In a camera head's pan drive, this pulley takes a 3 mm wide round-tooth belt of 1.5 mm pitch from a 16-tooth motor pulley and turns a steel pinion shaft at a third of the motor's speed, 160 rpm, with 0.075 N m running and twice that at stall. Measured up from the shaft's 5.2 mm shoulder, the knurled seat is 4.06 mm across and 3.6 mm long, the belt runs from 1.1 to 4.1 mm, and a fixed bush with a 12 mm flange begins at 4.4 mm; a wall stands 12.3 mm from the axis. The motor pulley keeps the belt from climbing upward, and the yearly need is 10,000.

A third of the speed from 16 teeth means 48, which gives a rim 22.5 mm across. Acetal suits it: it runs quietly with a belt, and it gives enough to be pressed over a knurl. The 4.0 mm bore on the 4.06 mm seat grips without a key or glue, and a chamfer starts it.

There is one flange, 0.8 mm thick and 23.9 mm across, on the lower side. The belt can't climb the other way, and with that side open the teeth leave the mould in a straight pull. The flange clears the wall by 0.34 mm.

The middle is hollowed to a 1.6 mm web, about as thick as the rim under the grooves, so that the rim cools evenly and stays round. The hub ends 0.1 mm below the bush, whose flange fits inside the rim.

The part in build123d (millimetres):

```python
"""Pan pulley. z = 0 is the flange's upper face, 0.8 above the shaft's shoulder; BUSH_Z and PULLEY_Z are heights above the camera head's underside."""

import math
from functools import cache
from build123d import *

ADD = Mode.ADD
CUT = Mode.SUBTRACT
WALL = 1.6  # moulded wall
LEAD_IN = 0.3  # chamfer at the mouth of a seat
PINION_SHAFT = 4
BUSH_Z = 25
BELT_PITCH = 1.5
PULLEY_TEETH = 48
BELT_LAND = 0.23
PULLEY_Z = 21.4
PULLEY_W = 3.7
PULLEY_FLANGE = 0.8


def across(axis, at):
    """The sketch plane across an axis: (y, z) for X, (x, z) for Y, (x, y) for Z."""
    return {"X": Plane.YZ.offset(at), "Y": Plane.XZ.offset(-at), "Z": Plane.XY.offset(at)}[axis]


def corner_at(spots, k):
    """The ways into and out of a polygon's corner, the turn between them, and the bisector to the left."""
    come, go = (spots[k] - spots[k - 1]).normalized(), (spots[(k + 1) % len(spots)] - spots[k]).normalized()
    return come, go, math.atan2(come.cross(go).Z, come.dot(go)), Vector(-come.Y - go.Y, come.X + go.X).normalized()


def moved_in(corners, inset):
    """Corners (u, v) or (u, v, radius) with every side moved in by inset."""
    spots = [Vector(c[0], c[1]) for c in corners]
    hand = math.copysign(1, sum(a.cross(b).Z for a, b in zip(spots, spots[1:] + spots[:1])))
    moved = []
    for k, corner in enumerate(corners):
        _, _, turn, left = corner_at(spots, k)
        tip = spots[k] + left * (hand * inset / math.cos(turn / 2))
        moved.append((tip.X, tip.Y, max(corner[2] - inset * hand * math.copysign(1, turn), 0.2) if len(corner) > 2 and corner[2] else 0))
    return moved


def outline(corners, inset=0):
    """A face from corners, each rounded by its radius."""
    corners, bends = moved_in(corners, inset), []
    spots = [Vector(u, v) for u, v, _ in corners]
    for k, (tip, (_, _, r)) in enumerate(zip(spots, corners)):
        come, go, turn, left = corner_at(spots, k)
        reach = r * math.tan(abs(turn) / 2)
        bends.append((tip - come * reach, tip + left * math.copysign(r / math.cos(turn / 2) - r, turn), tip + go * reach))
    edges = []
    for bend, following in zip(bends, bends[1:] + bends[:1]):
        if (bend[0] - bend[2]).length > 1e-6:
            edges.append(Edge.make_three_point_arc(*bend))
        if (bend[2] - following[0]).length > 1e-6:
            edges.append(Edge.make_line(bend[2], following[0]))
    return Face(Wire(edges))


def rise(run, angle):
    return abs(run) * math.tan(math.radians(angle))


def rounds(axis, spots, d, start, end, draft=0, mode=ADD):
    """Posts, or holes, of diameter d at start; draft narrows them toward the end."""
    way = across(axis, end).origin - across(axis, start).origin
    planes = [Plane(across(axis, start).from_local_coords(spot), z_dir=way) for spot in spots]
    tip = d / 2 - rise(way.length, draft)
    add([Solid.make_cone(d / 2, tip, way.length, p) if draft else Solid.make_cylinder(d / 2, way.length, p) for p in planes], mode=mode)


def turned(axis, profile, middle=(0, 0), mode=ADD):
    """A profile of (radius, place on the axis) revolved about that axis."""
    way = {"X": (1, 0, 0), "Y": (0, 1, 0), "Z": (0, 0, 1)}[axis]
    plane = across(axis, 0)
    origin = plane.from_local_coords(middle)
    revolve(outline(profile).moved(Plane(origin, x_dir=plane.x_dir, z_dir=plane.x_dir.cross(Vector(way))).location), Axis(origin, way), mode=mode)


def lead_in(axis, spot, d, mouth, way):
    rounds(axis, [spot], d + 2 * LEAD_IN, mouth, mouth + way * (LEAD_IN + 0.1), 45, CUT)


def pulley_radius(teeth):
    return teeth * BELT_PITCH / (2 * math.pi)


def pulley_teeth(teeth):
    """A 1.5GT rim from z = 0 up, with a groove on +x."""
    r = pulley_radius(teeth) - BELT_LAND
    with BuildSketch() as rim:
        Circle(r)
        with PolarLocations(r - 0.08, teeth):
            Ellipse(0.53, 0.5, mode=CUT)
    extrude(rim.sketch, amount=PULLEY_W)


@cache
def make_pan_pulley():
    r, web, hub = pulley_radius(PULLEY_TEETH), WALL - PULLEY_FLANGE, BUSH_Z - 0.1 - PULLEY_Z
    with BuildPart() as pulley:
        pulley_teeth(PULLEY_TEETH)
        rounds("Z", [(0, 0)], 2 * r + 1, 0, -PULLEY_FLANGE)
        turned("Z", [(0, PULLEY_W), (r - 2.2, PULLEY_W), (r - 2.3, web), (3.8, web), (3.7, hub), (0, hub)], mode=CUT)  # the hub runs under the bush's flange
        rounds("Z", [(0, 0)], PINION_SHAFT, -PULLEY_FLANGE, hub, mode=CUT)
        lead_in("Z", (0, 0), PINION_SHAFT, -PULLEY_FLANGE, 1)
    return pulley.part


result = make_pan_pulley()
```
